- Purpose: closes the rear of a pool robot over its battery, and is where the owner presses the button, reads the lamps and puts the charging plug on.
- Datum: floor and centre line; x right, y forward, z up (mm). The face passes y -205 at z 58 and leans 5° forward.
- Rear housing behind it: 285 wide, z 9.5 to 145, with an arch between its two legs.
- Six 3.5 screws from ahead, seats at y -186.5: (x, z) = (±102, 104), (±102, 66), (±127, 30).
- Button: 24 across at (-70, 101.5); its flange bears 2.2 under the face.
- Lamps: 5 x 3.6 at x -36, -28, -20, z 100.5, and at (-70, 122).
- Plug: 56 across, ears to 78, at (41, 102.5), held by magnets through the wall; charging is by coils, which want little between them.
- The battery cover lies 2.5 under the face.
- Sun and pool water; 40,000 pieces a year.

The charging coils work through this wall, so it must be thin, non-metallic and flat under the plug. ASA keeps its colour in the sun, and a 2.2 mm moulding leaves 0.3 mm to the battery cover.

- Six bosses of 7.6 mm reach forward to the screws, so the outside shows none. Their pilots stop short of the face.
- The button's hole is 24.4 mm and widens to 31 mm at the surface, which gives the fingertip room. The edge behind it traps the button's flange.
- The lamp holes lie in shallow recesses, 0.9 mm deep: one for the row of three and one over the button.
- The foot of the panel curls under the legs with a radius of 38 mm, and its top edge is bevelled.
- The arch is cut to follow the housing between the legs.

CAD program (build123d, mm):

```python
"""Rear panel."""

import math
from build123d import *

WALL = 2.5
DRAFT = 1
LEAST_DRAFT = 0.6
PLAY = 0.2
LEAD_IN = 0.5
SMALL_SCREW, SCREW, LARGE_SCREW = 2.9, 3.5, 3.9  # thread-forming screws, A4
PILOT = {SMALL_SCREW: 2.3, SCREW: 2.8, LARGE_SCREW: 3.1}
BOSS = {SMALL_SCREW: 6.4, SCREW: 7.6, LARGE_SCREW: 8.6}
PANEL_HALF, PANEL_TOP, PANEL_TOP_HALF, PANEL_KNEE, PANEL_FOOT = 142.5, 145, 81, 73, 9.5
PANEL_T, PANEL_LEAN, PANEL_AT, PANEL_CURL = 2.2, 5, (-205, 58), 38
BEVEL_Z, BEVEL_RUN = 133, (6.5, 12)
ARCH = [(-136, -20, 0), (136, -20, 0), (70, 62.5, 18), (-70, 62.5, 18)]
HOUSING_FRONT, HOUSING_RISE = -106, 5
BUTTON = (-70, 101.5)
BUTTON_D = 24
LAMPS, LAMP_W, LAMP_H = [(-36, 100.5), (-28, 100.5), (-20, 100.5), (-70, 122)], 5, 3.6
CASE_SCREWS = [(102, 104), (102, 66)]
LEG_SCREWS = [(127, 30)]
CASE_RIM = -184
SIDE, BACK = Plane.YZ, Plane.XZ  # sketches of y and z, along +x; sketches of x and z, along -y
RIGHT = (1, 0, 0)
ASTERN = (0, -1, 0)
FACE = Plane((0, *PANEL_AT), RIGHT, (0, -math.cos(math.radians(PANEL_LEAN)), math.sin(math.radians(PANEL_LEAN))))  # the rear panel's flat


def tan(degrees):
    return math.tan(math.radians(degrees))


def both(places):
    """Each place and its twin on the left."""
    return [(side * x, *rest) for x, *rest in places for side in (1, -1)]


def rect(x0, x1, y0, y1, r=0):
    return [(x0, y0, r), (x1, y0, r), (x1, y1, r), (x0, y1, r)]


def centred(width, length, r=0, at=(0, 0)):
    return rect(at[0] - width / 2, at[0] + width / 2, at[1] - length / 2, at[1] + length / 2, r)


def outline(corners, grow=0):
    """A closed wire through corners (u, v, radius), anticlockwise, moved outward by grow."""
    spots, arcs = [Vector(u, v) for u, v, _ in corners], []
    for k, (_, _, r) in enumerate(corners):
        a, b = (spots[k] - spots[k - 1]).normalized(), (spots[(k + 1) % len(spots)] - spots[k]).normalized()
        turn = math.atan2(a.cross(b).Z, a.dot(b))
        tip = spots[k] + Vector(a.Y + b.Y, -a.X - b.X) * (grow / (1 + a.dot(b)))
        r = r and max(r + grow * math.copysign(1, turn), 0.3)
        reach = r * math.tan(abs(turn) / 2)
        arcs.append((tip - a * reach, tip + (b - a).normalized() * (r / math.cos(turn / 2) - r), tip + b * reach) if r else (tip,))
    edges = []
    for before, arc in zip(arcs[-1:] + arcs, arcs):
        edges += [Edge.make_line(before[-1], arc[0])] + ([Edge.make_three_point_arc(*arc)] if len(arc) > 1 else [])
    return Wire(edges)


def stack(sections, plane=Plane.XY):
    """A ruled solid through (wire, height) sections."""
    return Solid.make_loft([plane.offset(height).location * wire for wire, height in sections], ruled=True)


def prism(corners, start, end, draft=0, grow=0, plane=Plane.XY):
    """The outline at start, drawn to end and narrowing by draft on its way."""
    if not draft:
        return Solid.extrude(plane.offset(start).location * Face(outline(corners, grow)), plane.z_dir * (end - start))
    return stack([(outline(corners, grow), start), (outline(corners, grow - abs(end - start) * tan(draft)), end)], plane)


def across(corners, half=300, grow=0):
    """A side view, drawn across the robot."""
    return prism(corners, -half, half, grow=grow, plane=SIDE)


def peg(at, way, d, length, draft=DRAFT):
    """A round boss or hole, d across where it starts, narrowing by draft."""
    if not draft:
        return Solid.make_cylinder(d / 2, length, Plane(at, z_dir=way))
    return Solid.make_cone(d / 2, d / 2 - length * tan(draft), length, Plane(at, z_dir=way))


def pilot(at, way, screw, depth):
    """The cored hole of a thread-forming screw, with its lead-in."""
    r = PILOT[screw] / 2
    return turned([(0, -LEAD_IN), (r + LEAD_IN, -LEAD_IN), (r + LEAD_IN, 0), (r, LEAD_IN), (r - (depth - LEAD_IN) * tan(LEAST_DRAFT), depth), (0, depth)], Plane(at, z_dir=way))


def turned(profile, plane=Plane.XY):
    """A solid of revolution through (radius, height) corners."""
    return plane.location * Solid.revolve(Face(Wire.make_polygon([(r, 0, z) for r, z in profile])), 360, Axis.Z)


def on_face(x, z, depth=0):
    """The place at x and height z on the rear panel, so deep under its face; its z points out."""
    return FACE.location * Location((x, (z - PANEL_AT[1]) / FACE.y_dir.Z, -depth))


def hump(y, inset=0):
    """The outline of the rear housing at y, moved inward by inset: it grows a little forward."""
    f = (y - PANEL_AT[0]) / (HOUSING_FRONT - PANEL_AT[0])
    half, top, foot = PANEL_HALF + 1.5 * f, PANEL_TOP + HOUSING_RISE * f, PANEL_FOOT - 2 * f
    corners = [(half, foot, max(3, inset + 2)), (half, PANEL_KNEE + HOUSING_RISE * f, 25), (PANEL_TOP_HALF + f, top, 20)]
    return outline(corners + [(-x, z, r) for x, z, r in reversed(corners)], -inset), -y


def nose(inset=0):
    """All ahead of the panel's face: a leaning flat that curls under at the legs and is bevelled along its top."""
    at = lambda z: PANEL_AT[0] + (z - PANEL_AT[1]) * tan(PANEL_LEAN)
    side = across([(at(190), 190, 0), (at(21), 21, PANEL_CURL), (at(21) + 60, -14, 0), (-60, -14, 0), (-60, 190, 0)], grow=-inset)
    run, drop = BEVEL_RUN
    corners = [(-250, -80, 0), (250, -80, 0), (250, -6, 0), (PANEL_TOP_HALF - 4, BEVEL_Z, 14), (4 - PANEL_TOP_HALF, BEVEL_Z, 14), (-250, -6, 0)]
    start = Vector(0, at(BEVEL_Z) + inset * math.hypot(run, drop) / drop, 0) - Vector(0, run, drop) * 2
    return side & Solid.extrude(Location(start) * BACK.location * Face(outline(corners)), Vector(0, run, drop) * 6).fuse(across(rect(start.Y + 6 * run - 1, 0, -40, 220)))


def arch(grow=0):
    return prism(ARCH, 215, 80, DRAFT, grow + 0.2, BACK)


def panel_bosses():
    """x, y, z of the ends of the panel's bosses."""
    return [(x, CASE_RIM - WALL, z) for x, z in both(CASE_SCREWS + LEG_SCREWS)]


with BuildPart() as inside:
    add(nose(PANEL_T))
    add([peg(at, ASTERN, BOSS[SCREW], 25, -DRAFT) for at in panel_bosses()], mode=Mode.SUBTRACT)
with BuildPart() as panel:
    add(stack([hump(-212), hump(-170)], BACK) & nose())
    add([inside.part, arch()], mode=Mode.SUBTRACT)
    r = BUTTON_D / 2 + PLAY
    add([on_face(*BUTTON) * turned([(0, -4), (r, -4), (r, -1.1), (r + 4.2, 0.3), (0, 0.3)]), on_face(*LAMPS[1]) * prism(centred(27, 8, 3), 0.3, -0.9, 40), on_face(*LAMPS[3]) * prism(centred(9, 7.4, 2.4), 0.3, -0.9, 40)]
        + [pilot(at, ASTERN, SCREW, at[1] - on_face(at[0], max(at[2], 58), PANEL_T + 0.2 + 2.5 * (at[2] < 58)).position.Y) for at in panel_bosses()], mode=Mode.SUBTRACT)
    add([on_face(*lamp) * prism(centred(LAMP_W, LAMP_H, 0.6), 1, -4, grow=0.1) for lamp in LAMPS], mode=Mode.SUBTRACT)

result = panel.part
```
